Design the front and side walls of a benchtop plasma cleaner's cabinet, 524 wide, 460 deep and 490 high. The front must show no seam. Datum: middle (x), front (y), underside (h), in mm.

- Floor tray inside: 520.8 wide, lips 15 high.
- Chamber flange through the front: 276 x 266, corners R15, centre x -25, h 150. A hinge bar 27 x 210 adjoins its left edge.
- Two flowmeters through the front, 25 x 100, at x 155 and 205, h 140.
- Removable cover between x ±230; its sill's top is at h 316.2.
- Caps 1.5 thick close the top outside the cover, with R30 corners. Their outside rises from h 320 at the front, leaning back 30°, to h 490.
- Rear posts reach out to x ±232, against y 458.5.
- A removable rear panel, 458 wide and 1.5 thick, lies on the posts between the walls' rear edges, its outside at y 460.
- Air crosses from a filter (left) to a fan (right), both 120 square, at y 260, h 210; screws on a 105 square. No finger may enter.
- The walls carry a deck of about 6 kg.
- 200 a year.

A seamless front decides the layout: front, both sides and two short rear returns are one blank of 1.5 mm DC01, about 1.45 m long once trimmed. It is laser-cut, and its four corners are rolled to 30 mm outside radius, to match the caps. Beyond each rear corner only 2 mm stays flat, too little for the rolls to bend the corner to its end. So the blank is cut 40 mm longer at both ends, 1.53 m in all, and the returns are trimmed to x ±230 after rolling.

The chamber's opening is 278 x 268 mm, 1 mm clear all round, with a notch for the hinge bar. The flowmeters have 0.5 mm all round. Between the cheeks the front edge stops at 316.2 mm, level with the sill. The side walls' top edge follows the underside of the caps, so that the seam can be welded and ground flush.

Each wall has 26 air slots, 4 mm wide, which a finger can't enter. Their lengths shrink from 52 to 24 mm away from the middle row, to stay within the fan's round opening. Together they give about 43 cm² a side. The right wall has 4 mm holes for the fan's studs, the left one 5.4 mm holes for M4 press nuts.

Exposed edges are broken, and the welded body is powder-coated.

The part in CadQuery (millimetres):

```python
"""Shell."""

from math import cos, radians, sin, tan
import cadquery as cq

CAB_W, CAB_D, CAB_H = 524, 460, 490
CORNER_R, CHEEK_W, SEAM = 30, 32, 1
SKIN_T = 1.5
KNEE_H, LEAN = 320, 30  # the fascia leans back from the knee
PANEL_W = CAB_W - 2 * CHEEK_W
SILL_DROP = 3.8
FAN_Y = 260
FAN_H = 210
FAN_PITCH = 105
VENT_W, VENT_PITCH, VENT_ROWS = 4, 8, (52, 52, 50, 46, 42, 34, 24)  # slot lengths from the middle row outward
METER_X = (155, 205)
METER_AT_H = 140
METER_W = 25
METER_H = 100
CH_X = -30
CH_H = 150
FLANGE_W = 276
FLANGE_H = 266
FLANGE_R = 15
FLANGE_LEFT = -FLANGE_H / 2
FLANGE_RIGHT = FLANGE_LEFT + FLANGE_W
BAR_W = 27
BAR_H = 210
CLINCH = {3: (4.2, 6.3, 1.5), 4: (5.4, 7.9, 2), 5: (6.4, 8.7, 2), 6: (8.7, 11, 4)}  # hole, body, height


def block(x0, x1, y0, y1, z0, z1):
    return cq.Workplane().box(x1 - x0, y1 - y0, z1 - z0, centered=False).translate((x0, y0, z0))


def cheek_wall_top(turn):
    """Height at which the shell meets the cheek cap, so many degrees round a front corner."""
    y = CORNER_R * (1 - cos(radians(turn)))
    drop = SKIN_T * (sin(radians(LEAN)) * cos(radians(turn)) ** 2 + sin(radians(turn)) ** 2 / sin(radians(LEAN)))
    return KNEE_H + y / tan(radians(LEAN)) - drop


half = CAB_W / 2
sections = []
for turn in range(0, 91, 10):
    low, inner, outer = cheek_wall_top(turn), CORNER_R - 4, CORNER_R + 2
    points = [
        cq.Vector(half - CORNER_R + r * sin(radians(turn)), CORNER_R - r * cos(radians(turn)), z)
        for r, z in ((inner, low), (outer, low), (outer, CAB_H), (inner, CAB_H))
    ]
    sections.append(cq.Wire.makePolygon(points, close=True))
corner = cq.Workplane(obj=cq.Solid.makeLoft(sections))

part = (
    block(-half, half, 0, CAB_D, 0, CAB_H - 1)
    .edges("|Z")
    .fillet(CORNER_R)
    .faces("<Z or >Z")
    .shell(-SKIN_T)
    .cut(block(-PANEL_W / 2, PANEL_W / 2, CAB_D - 4, CAB_D + 1, -1, CAB_H))
)

# The top edge follows the underside of the cheek caps.
under = CAB_H - SKIN_T
ridge = CORNER_R + (under - cheek_wall_top(90)) * tan(radians(LEAN))
above = (
    cq.Workplane("YZ")
    .workplane(offset=-CAB_W)
    .polyline([(CORNER_R, cheek_wall_top(90)), (ridge, under), (CAB_D + 1, under), (CAB_D + 1, CAB_H), (CORNER_R, CAB_H)])
    .close()
    .extrude(2 * CAB_W)
    .edges(cq.selectors.NearestToPointSelector((0, ridge, under)))
    .fillet(SKIN_T)
)
part = (
    part.cut(above)
    .cut(corner)
    .cut(corner.mirror("YZ"))
    .cut(block(CORNER_R - half, half - CORNER_R, -1, 4, cheek_wall_top(0), CAB_H))
    .cut(block(-PANEL_W / 2, PANEL_W / 2, -1, 4, KNEE_H - SILL_DROP, CAB_H))
)

flange = (
    cq.Workplane("XZ")
    .center(CH_X + (FLANGE_LEFT + FLANGE_RIGHT) / 2, CH_H)
    .rect(FLANGE_W + 2 * SEAM, FLANGE_H + 2 * SEAM)
    .extrude(-SKIN_T)
    .edges("|Y")
    .fillet(FLANGE_R + SEAM)
)
bar = (
    cq.Workplane("XZ")
    .center(CH_X + FLANGE_LEFT, CH_H)
    .rect(2 * (BAR_W + SEAM), BAR_H + 2 * SEAM)
    .extrude(-SKIN_T)
)
meters = (
    cq.Workplane("XZ")
    .pushPoints([(x, METER_AT_H) for x in METER_X])
    .rect(METER_W + SEAM, METER_H + SEAM)
    .extrude(-SKIN_T)
)
part = part.cut(flange.union(bar)).cut(meters)

# air slots in both walls
vents = cq.Workplane("YZ").workplane(offset=-CAB_W)
for row in range(1 - len(VENT_ROWS), len(VENT_ROWS)):
    length = VENT_ROWS[abs(row)]
    aside = (length + VENT_W) / 2
    z = FAN_H + row * VENT_PITCH
    vents = vents.pushPoints([(FAN_Y - aside, z), (FAN_Y + aside, z)]).slot2D(length, VENT_W)
part = part.cut(vents.extrude(2 * CAB_W))

for x, depth, d in ((half, -SKIN_T, 4), (-half, SKIN_T, CLINCH[4][0])):  # the fan's flush studs and the filter's nuts
    part = part.cut(
        cq.Workplane("YZ", origin=(x, FAN_Y, FAN_H))
        .rarray(FAN_PITCH, FAN_PITCH, 2, 2)
        .circle(d / 2)
        .extrude(depth)
    )

result = part
```
